In a mecanum wheel each small roller turns on a fixed sleeve held between two tabs. What is needed is the pin that holds tabs and sleeve together.

- The sleeve is 30.6 mm long with a 1.7 mm bore. Each tab is 1.5 mm thick with a 1.7 mm hole.
- M1.6 nuts, 1.3 mm high, go on outside both tabs and are tightened to 0.1 N m.
- It must pass through from one side with the roller already in place.
- Neither end may reach more than 21 mm from the middle, or it comes too near the floor.
- It does not turn and is not a bearing. Floors may be damp.
- The yearly number is 64,000.

Because a nut goes on outside each tab, the pin needs no head: it is a straight 1.6 mm rod with a thread at each end. For 64,000 a year I cut it from stainless 304 wire, reduce and point the ends in a header and roll the threads, which wastes almost no metal.

Tabs, sleeve and nuts add up to 30.6 + 3 + 2.6 = 36.2 mm. A length of 39 mm leaves 1.4 mm beyond each nut, enough for full threads, and ends 19.5 mm from the middle, inside the limit.

The nuts' 0.1 N m pulls with about 0.1 / (0.2 x 0.0016) = 310 N. On the thread's 1.27 mm² that is 244 MPa, so the wire must be hard drawn, not annealed. The 0.3 mm points help the pin through three holes in a row and start the nuts.

The part in FreeCAD (millimetres):

```python
"""Roller axle. A plain shank with a thread rolled on each pointed end."""

import FreeCAD as App
import Part
from FreeCAD import Vector

AXLE_D, AXLE_L = 1.6, 39  # M1.6 at both ends
EDGE = 0.3  # chamfer that points each end

axle = Part.makeCylinder(AXLE_D / 2, AXLE_L, Vector(0, 0, -AXLE_L / 2))
axle = axle.makeChamfer(EDGE, [e for e in axle.Edges if isinstance(e.Curve, Part.Circle)])

result = axle
Part.show(result)
```
